Four identical pillars hold a service robot's upper deck over its middle deck, and through it the whole figure. We need 4,000 a year.

Take the middle deck's upper face as zero. The upper deck's underside is at 218.5 mm. Both decks are 3 mm sheet with 9 mm holes, on a rectangle of 160 × 176 mm. From below, an M8 stud stands 16 mm out of the middle deck; from above comes an M8 × 20 button-head screw.

Each pillar bears about 75 N of weight. A push of 60 N at the figure's shoulder adds some 175 N up or down, and 15 N sideways. The fitter must be able to hold a pillar while tightening the screw. Dry, indoors.

Hexagon bar gives the spanner its flats for nothing, so each pillar is only sawn, faced and tapped. At this number free-cutting steel pays, since most of the work is threading. Zinc plating keeps it clean.

I take 14 mm across flats. That leaves 3 mm of wall round the M8 thread and at least 2.5 mm of bearing face round the deck's 9 mm hole. Strength doesn't decide it: 15 N sideways on a pillar held at both ends gives 15 × 109 = 1.6 N·m, about 6 MPa.

Both ends have 20 mm of thread, with a drilled run-out beyond. The stud needs 16 mm, and the screw reaches 17 mm after the deck, so neither bottoms before it clamps. The two ends are alike, and nobody can fit a pillar upside down. The length is 218.5 mm; the four must match, or the figure leans.

CAD program (CadQuery, mm):

```python
"""Upper pillar."""

import math

import cadquery as cq

SEAM = 0.5
SLOT_TOP = 178
DECK_T, MIDDLE_Z, TOP_Z = 3, SLOT_TOP + SEAM, 400
MIDDLE_TOP = MIDDLE_Z + DECK_T
PILLAR_AF, PILLAR_THREAD = 14, 20

PITCH = {3: 0.5, 4: 0.7, 5: 0.8, 6: 1, 8: 1.25}


def tapped(body, face, d, depth):
    """A blind thread, with the drilled run-out under it."""
    return (
        body.faces(face)
        .workplane(origin=(0, 0, 0))
        .hole(round(d - PITCH[d] + 0.01, 1), depth + 3 * PITCH[d])
        .faces(face)
        .workplane(origin=(0, 0, 0))
        .hole(d, depth)
    )


length = TOP_Z - MIDDLE_TOP

post = cq.Workplane("XY").polygon(6, PILLAR_AF / math.cos(math.pi / 6)).extrude(length)
for face in ("<Z", ">Z"):
    post = tapped(post, face, 8, PILLAR_THREAD)

result = post
```
